Between a drill's gearbox and its motor housing sits a 12 mm spacer that guides the cooling air. The armature's fan draws air down through the motor, and this part must let it out at the sides.

Heights are from the gearbox's flat top, positions in mm from the motor axis. The fan is 62 across and turns between heights 2 and 9. The housing sits at 12. Four 4.8 screws pass at x 31.7 and -33.3, y ±37.5; the ones at (31.7, -37.5) and (-33.3, 37.5) run inside 7 mm dowels. The housing's flange is about 85 x 87, from x -40 to 45; the gearbox's top is as wide and ends level with it in front, but runs back to x -69. The motor's field, 72 across, has its underside at 34 and must be kept pushed up against stops in the housing. Its coils hang below it out to radius 31. The motor is double insulated and runs hot. 1,500 a year.

Insulation, heat and a thin shape with many openings point to an injection moulding in flame-retardant PA6-GF30. Walls are 2.5 mm and the roof is 2 mm, which leaves 1 mm above the fan.

Air enters through a 48 mm eye in the roof. It leaves through notches 5 mm high in the lower rim: one 49 mm long on each side and two of 26 mm in front, about 750 mm² together. Because the notches are open at the bottom, and the gearbox closes them, the mould needs no side slides.

Four bosses carry the screw load straight through the 12 mm. Two have wider holes, which clear the dowels by 0.2 mm a side at the bottom and, after draft, just under 0.1 at the top, so the dowels line up the neighbours and not this part.

Two posts, 10 x 2.8 mm, rise 22 mm from the roof at y ±34.5. They pass outside the coils and hold the field up against its stops.

The model, in CadQuery:

```python
"""Fan baffle.

x = 0 is the drill spindle's axis; the motor axis lies at x = MOTOR_X, which is -4.68 and follows from the gears.
The gearbox's flat top lies at z = BAFFLE_Z, which is 161.
"""

from math import cos, radians, tan
import cadquery as cq

FIRST_M, HELIX, ARMATURE_N, LAY_WHEEL_N, SECOND_M, LAY_N, GEAR_N = 0.8, 18, 10, 71, 1.25, 10, 52  # the helix thrusts the armature down
LAY_X = -SECOND_M * (LAY_N + GEAR_N) / 2
MOTOR_X = LAY_X + FIRST_M * (ARMATURE_N + LAY_WHEEL_N) / 2 / cos(radians(HELIX))
BAFFLE_Z = 161
HOUSING_Z = 173
FLANGE_PLAN = [(-43, -43.5, 6), (32.5, -43.5, 7), (42, 0, 80), (32.5, 43.5, 7), (-43, 43.5, 6), (-44.5, 0)]
MOTOR_SCREWS = [(x, y) for x in (27, -38) for y in (-37.5, 37.5)]
DOWELS = MOTOR_SCREWS[::3]
DOWEL_D = 7
MOTOR_HOLE = 5.3
MOTOR_BOSS_R = 5.5
MOULD_DRAFT = 0.6
MOTOR_WALL = 2.5
FIELD_Z = (195, 245)


def outline(corners, inset=0):
    """A face through corners (x, y) or (x, y, radius), counter-clockwise."""
    points = [c[:2] for c in corners]
    face = cq.Sketch().polygon(points + points[:1])
    for x, y, *radius in corners:
        if radius:
            face = face.vertices(cq.selectors.NearestToPointSelector((x, y, 0))).fillet(radius[0]).reset()
    if inset:
        face = face.wires().offset(-inset, mode="i").reset()
    return face


def prism(face, z0, z1, lean):
    """The face carried from z0 up to z1, narrowing by the draft angle lean."""
    return cq.Workplane("XY", origin=(0, 0, z0)).placeSketch(face).extrude(z1 - z0, taper=lean)


def pin(at, radius, z0, z1, lean):
    """A round pin with its full radius at z0, narrowing by the draft angle lean to z1."""
    height = abs(z1 - z0)
    return cq.Solid.makeCone(
        radius, radius - height * tan(radians(lean)), height, cq.Vector(*at, z0), cq.Vector(0, 0, z1 - z0)
    )


def baffle_room():
    room = prism(outline(FLANGE_PLAN, MOTOR_WALL), BAFFLE_Z, HOUSING_Z - 2, MOULD_DRAFT)
    for (x0, x1), (y0, y1) in (((-31, 18), (-50, 50)), ((0, 50), (-29, -3)), ((0, 50), (3, 29))):  # air outlets
        room = room.union(
            cq.Workplane("XY", origin=((x0 + x1) / 2, (y0 + y1) / 2, BAFFLE_Z))
            .rect(x1 - x0, y1 - y0)
            .extrude(5, taper=3)
        )
    for at in MOTOR_SCREWS:
        room = room.cut(pin(at, MOTOR_BOSS_R, HOUSING_Z, BAFFLE_Z, MOULD_DRAFT))
        room = room.union(
            pin(at, (DOWEL_D if at in DOWELS else MOTOR_HOLE) / 2 + 0.2, BAFFLE_Z, HOUSING_Z, MOULD_DRAFT)
        )
    return room.union(pin((MOTOR_X, 0), 24, HOUSING_Z - 2, HOUSING_Z, 1))


baffle = prism(outline(FLANGE_PLAN), BAFFLE_Z, HOUSING_Z, MOULD_DRAFT).cut(baffle_room())

post = cq.Sketch().rect(10, 2.8).vertices().fillet(1).reset()
for y in (-34.5, 34.5):  # posts that hold the field up against its ledges
    baffle = baffle.union(
        cq.Workplane("XY", origin=(MOTOR_X, y, HOUSING_Z))
        .placeSketch(post)
        .extrude(FIELD_Z[0] - HOUSING_Z, taper=MOULD_DRAFT)
    )

result = baffle
```
